This piece carries the folding headpiece of a height rod and runs inside the rod's inner tube. Datum: the headpiece's hinge axis, which runs across the rod.

- Tube: 29.4 x 9.4 mm inside, its middle 20.75 mm behind the datum, with a 5 mm slot in the right wall. An outer tube reaches 18 mm from the centreline and has a 6 mm slot.
- Hinge: a 6 mm shoulder screw, 16 mm long, to the right of both tubes. It also carries the headpiece's 2.5 mm rib and three 1.6 mm washers.
- An M3 set screw, 20 mm ahead of the datum, stops the headpiece level, with the top of its blade 8.5 mm below the datum.
- Tube cap: from 9 to 17.5 mm above the datum, with an opening 6.3 x 4.5 mm that runs from the tube's centreline to the left. The slider must hold itself up there until released by a finger.
- An index 54 mm below the datum reads a scale on the outer tube's front face, which lies 13 mm behind the datum.
- A leaf spring, 31 x 6 mm, gives friction on the left wall.
- It must not jam when lifted at the blade's middle, 148 mm ahead of the tube.
- 4,000 a year.

A slide lifted off its axis jams when friction exceeds its length over twice the offset. With a shoe 100 mm long the limit is 100 / (2 x 148) = 0.34. Plain acetal, dry on metal, can reach about 0.35 and might jam; a grade with a built-in lubricant such as PTFE stays near 0.2. So the part must be moulded in lubricated acetal, which also suits the latch.

The shoe is 28.9 x 9.1 mm, and between pads at its ends it is relieved by 0.3 mm, so it bears where the leverage is best. A neck 4 mm thick and 69 mm long passes through the slots and spreads the load of the hinge lug. The lug is cored to keep its walls even. Its hinge hole is reamed to 6.03 mm, and the hole for the set screw is tapped M3.

The latch is a 3 mm finger that rises through the cap and hooks over it with a 1.6 mm barb. Bending it clear over 25.6 mm strains it about 1.1%, which acetal stands again and again. Sharp corners between the finger and the shoe would about double the strain there and could start a crack, so both sides of its foot have a 1 mm radius, which holds it to about 1.5%.

A pocket holds the spring, and the index is moulded on.

CAD program (FreeCAD, mm):

```python
"""Slider."""

from math import radians, sqrt, tan

import FreeCAD as App
import Part
from FreeCAD import Vector

LEAF_T, LEAF_W, LEAF_R, LEAF_NIB, PRELOAD = 0.3, 6, 1.2, 2.4, 0.6  # the leaf spring, whose pocket is placed so that the wall presses its nib back by PRELOAD
LEAF_H = LEAF_NIB - (LEAF_R + LEAF_T / 2) * (sqrt(2) - 1) + LEAF_T
OUTER_WALL = 1.5
OUTER_Y = 425
INNER_W = 32.2
INNER_D = 12.2
INNER_WALL = 1.4
INNER_L = 1088
INNER_Z = 180
INNER_Y = OUTER_Y + OUTER_WALL + 0.15
SLOT_Y = INNER_Y + INNER_D / 2
HINGE_Y = 412
HINGE_Z = 1253
CAP_T, CAP_PLUG = 2.5, 6
LUG_X, LUG_T, LUG_H, LUG_L, LUG_CORE, LEVEL_ARM = 19, 9.5, 16, 24, (4.2, 10.5), 20
NECK_T, NECK_TOP, NECK_BOTTOM, INDEX = 4, 7, -62, -54
SHOE_H, SHOE_PAD, SHOE_PLAY, SHOE_TOP, SHOE_LEAF = 100, 12, 0.15, INNER_Z + INNER_L - CAP_PLUG - HINGE_Z, -52
LATCH_X = -6
LATCH_T = 3
LATCH_W = 4
LATCH_ROOT = -8
BARB = 1.6
BARB_Y = SHOE_TOP + CAP_PLUG + CAP_T + 0.1
HINGE_BORE = 6.03
SHOE_SPAN, SHOE_POCKET, LEDGE, LEAF_ROOM = 31, 1.8, 1.5, 1.2  # the slider's leaf lies on ledges, with room under its middle
SHOE_FLOOR = -INNER_W / 2 + INNER_WALL - PRELOAD + LEAF_H
SHARP = 0.005  # the radius of a corner that starts sharp and grows round with the draft


def outline(corners, z=0, inset=0):
    """A wire through corners (x, y) or (x, y, radius), counterclockwise, moved inwards by inset."""
    points = [Vector(corner[0], corner[1], z) for corner in corners]
    count = len(points)
    stops = []
    for i, corner in enumerate(corners):
        a = (points[i] - points[i - 1]).normalize()
        b = (points[(i + 1) % count] - points[i]).normalize()
        bend = a.cross(b).z / (1 + a.dot(b))  # the tangent of half the turn, negative at an inner corner
        apex = points[i] + (Vector(-a.y, a.x, 0) - a * bend) * inset
        if len(corner) > 2:
            radius = corner[2] - (inset if bend > 0 else -inset)
            reach = radius * abs(bend)
            middle = apex + (b - a).normalize() * (radius * (sqrt(1 + bend ** 2) - 1))
            stops.append((apex - a * reach, middle, apex + b * reach))
        else:
            stops.append((apex,))
    edges = []
    for i, stop in enumerate(stops):
        if len(stop) > 1:
            edges.append(Part.Arc(*stop).toShape())
        edges.append(Part.LineSegment(stop[-1], stops[(i + 1) % count][0]).toShape())
    return Part.Wire(edges)


def prism(corners, height, taper=0, z=0):
    """An outline extruded from z, narrowing by taper degrees. A negative height goes down."""
    if not taper:
        return Part.Face(outline(corners, z)).extrude(Vector(0, 0, height))
    inset = abs(height) * tan(radians(taper))
    return Part.makeLoft([outline(corners, z), outline(corners, z + height, inset)], True, True)


def symmetric(*right):
    return [*right, *[(-x, *rest) for x, *rest in reversed(right) if x]]


def patch(x0, x1, y0, y1, radius):
    return [(x0, y0, radius), (x1, y0, radius), (x1, y1, radius), (x0, y1, radius)]


def slider_pocket():
    """The room of the slider's spring, open to the front."""
    x = SHOE_SPAN / 2
    room = symmetric((x - LEDGE - 2, -LEAF_ROOM, 1), (x - LEDGE, -0.04), (x + 0.2, -0.04, SHARP), (x + 0.2, 3))
    pocket = prism(room, LEAF_W + 1, taper=-0.6)
    pocket.Placement = App.Placement(
        Vector(SHOE_FLOOR, SHOE_LEAF, -SHOE_POCKET), App.Rotation(Vector(0, 0, 1), 90)
    )
    return pocket


def lug_core(start, depth):
    """What a core takes out of the lug: drafted, with its floor rounded. A negative depth goes down."""
    w, h = LUG_CORE
    x = LUG_X + LUG_T / 2
    core = prism(patch(x - w / 2, x + w / 2, -h / 2, h / 2, 1.5), depth, taper=0.6, z=start)
    floor = [edge for edge in core.Edges if abs(edge.CenterOfMass.z - start - depth) < 0.001]
    return core.makeFillet(0.5, floor)


def slider_moulding():
    """x across the rod, y up from the headpiece's hinge, z forward from the slot."""
    right, bottom, high = INNER_W / 2 - INNER_WALL - 0.05, SHOE_TOP - SHOE_H, INNER_D / 2 - INNER_WALL - SHOE_PLAY
    left, face, core, tip = 0.4 - right, LATCH_X + LATCH_T, SHOE_FLOOR + LEAF_ROOM + 1.4, SLOT_Y - HINGE_Y + LUG_L
    step, lug = face + 2, patch(LUG_X, LUG_X + LUG_T, -LUG_H / 2, LUG_H / 2, 1.5)

    # the shoe, which bears on a pad at each end
    shoe = [
        (left, bottom, 1), (right, bottom, 1), (right, SHOE_TOP, 1),
        (step, SHOE_TOP, 1), (step, LATCH_ROOT, SHARP), (left, LATCH_ROOT, 1),
    ]
    relief = Part.Face(Part.makePolygon([
        Vector(-INNER_W, bottom + SHOE_PAD, high),
        Vector(-INNER_W, bottom + SHOE_PAD + 0.3, high - 0.3),
        Vector(-INNER_W, SHOE_TOP - SHOE_PAD - 0.3, high - 0.3),
        Vector(-INNER_W, SHOE_TOP - SHOE_PAD, high),
        Vector(-INNER_W, bottom + SHOE_PAD, high),
    ])).extrude(Vector(2 * INNER_W, 0, 0))
    half = prism(shoe, high, taper=1).cut(relief)
    for hollow in (
        patch(core, right - 2.5, bottom + 2.5, LATCH_ROOT - 2.5, 1.5),
        patch(step + 2.5, right - 2.5, LATCH_ROOT, SHOE_TOP - 2.5, 1.5),
    ):
        half = half.cut(prism(hollow, high, taper=-2, z=1.5))

    # the latch, which is pushed to the right; the rounds at its foot run out just under the shoe's drafted top
    foot = LATCH_ROOT - 0.05
    latch = [
        (LATCH_X - 1.5, foot - 1), (face + 1.5, foot - 1), (face + 1.5, foot), (face, foot, 1),
        (face, BARB_Y + 7.5, 1), (LATCH_X, BARB_Y + 7.5, 1),
        (LATCH_X, BARB_Y + 4.5), (LATCH_X - BARB, BARB_Y + 0.8), (LATCH_X - BARB, BARB_Y), (LATCH_X, BARB_Y),
        (LATCH_X, foot, 1), (LATCH_X - 1.5, foot),
    ]
    # the neck, with a rib that spreads the lug's load along it
    neck = [
        (right - 2, NECK_BOTTOM), (LUG_X + LUG_T - 2, NECK_BOTTOM, 3), (LUG_X + LUG_T - 2, NECK_TOP - 1),
        (LUG_X + 2, NECK_TOP), (right - 2, NECK_TOP),
    ]
    rib = prism(patch(LUG_X, LUG_X + 3, INDEX + 8, 0, 0.8), 5, taper=0.6)
    # the index, level with the outer rod's scale
    index = [(LUG_X - 0.5, INDEX, 0.4), (LUG_X + 6, INDEX - 2.5, 0.6), (LUG_X + 6, INDEX + 2.5, 0.6)]
    slider = half.multiFuse([
        half.mirror(Vector(0, 0, 0), Vector(0, 0, 1)),
        prism(latch, LATCH_W, z=-LATCH_W / 2),
        prism(neck, NECK_T, z=-NECK_T / 2),
        rib,
        rib.mirror(Vector(0, 0, 0), Vector(0, 0, 1)),
        prism(lug, -5, taper=0.6),
        prism(lug, tip, taper=0.6),
        prism(index, SLOT_Y - OUTER_Y, taper=1),
    ]).removeSplitter()
    return (
        slider
        .cut(slider_pocket())
        .cut(lug_core(-5, SLOT_Y - HINGE_Y - 1.5))
        .cut(lug_core(tip, -LUG_L - 4))
    )


hinge = Part.makeCylinder(HINGE_BORE / 2, LUG_T, Vector(LUG_X, 0, SLOT_Y - HINGE_Y), Vector(1, 0, 0))
# M3, for the screw that stops the headpiece level
level = Part.makeCylinder(
    1.5, 2 * LUG_H, Vector(LUG_X + LUG_T / 2, -LUG_H, SLOT_Y - HINGE_Y + LEVEL_ARM), Vector(0, 1, 0)
)

result = slider_moulding().cut(hinge).cut(level)
Part.show(result)
```
